- Leads spray liquid down through a plastic boss, and joins a hose elbow above to a nozzle below.
- Datum: boss's lower face, z up. The boss is 32 mm high, and its bore tapers between 11.2 and 11.8 mm.
- Elbow: M6 stud 5 mm long under a 14 mm hexagon, which lands on the boss's top.
- Nozzle: M10 x 1 socket 10 mm deep, with a gasket 1.2 mm thick when squeezed at its bottom.
- A rubber washer, 11 x 16 mm and 1.2 mm when squeezed, goes under the boss.
- 3.5 bar, 0.8 L/min, crop chemicals.
- Nozzles are changed with a spanner.
- 3,600 a year.

The part needs a spanner hexagon between two threaded ends, so it is turned from 14 mm hexagon brass bar. C360 cuts quickly, which counts at 3,600 a year.

The 11 mm shank is 33.2 mm long. With the washer squeezed to 1.2 mm its top comes level with the boss, and the elbow lands on both. Tightening the elbow clamps the boss between it and the hexagon.

The M6 thread is 8 mm deep for a 5 mm stud, so the elbow seats before it bottoms. Below the 11 mm high hexagon, the M10 x 1 end is 8.8 mm long: the socket's 10 mm less the squeezed gasket. A relief 2 mm long and 8.5 mm across lets the nozzle run up to the hexagon.

The 5 mm bore passes 0.8 L/min at about 0.7 m/s, so little pressure is lost.

CAD program (CadQuery, mm):

```python
"""Nozzle nipple. z = 0 presses a rubber washer under the bracket's boss; the elbow seats and seals on the top face."""

import math

import cadquery as cq

LEAD_IN = 0.5
BOSS_H = 32
NIPPLE_D = 11
NIPPLE_COLLAR, NIPPLE_THREAD = (14, 11), (10, 1, 8.8)  # across flats and length; M10 x 1 and its length
SMALL_GASKET_SET = 1.2
NIPPLE_RELIEF, NIPPLE_TAP, NIPPLE_BORE = 8.5, 8, 5
NIPPLE_TOP, NIPPLE_END = BOSS_H + SMALL_GASKET_SET, -NIPPLE_COLLAR[1] - NIPPLE_THREAD[2]

(flats, high), d, r, bore, top, end = NIPPLE_COLLAR, NIPPLE_THREAD[0], NIPPLE_D / 2, NIPPLE_BORE / 2, NIPPLE_TOP, NIPPLE_END

collar = (
    cq.Workplane("XY")
    .polygon(6, flats / math.cos(math.pi / 6))
    .circle(bore)
    .extrude(-high)
)

result = (
    cq.Workplane("XZ")
    .polyline([
        (bore, end), (d / 2 - 0.7, end), (d / 2, end + 0.7), (d / 2, -high - 2),
        (NIPPLE_RELIEF / 2, -high - 2), (NIPPLE_RELIEF / 2, -high),
        (r, -high), (r, top - LEAD_IN), (r - LEAD_IN, top),
        (3, top), (3, top - NIPPLE_TAP), (bore, top - NIPPLE_TAP),
    ])
    .close()
    .revolve(360, (0, 0, 0), (0, 1, 0))
    .union(collar)
)
```
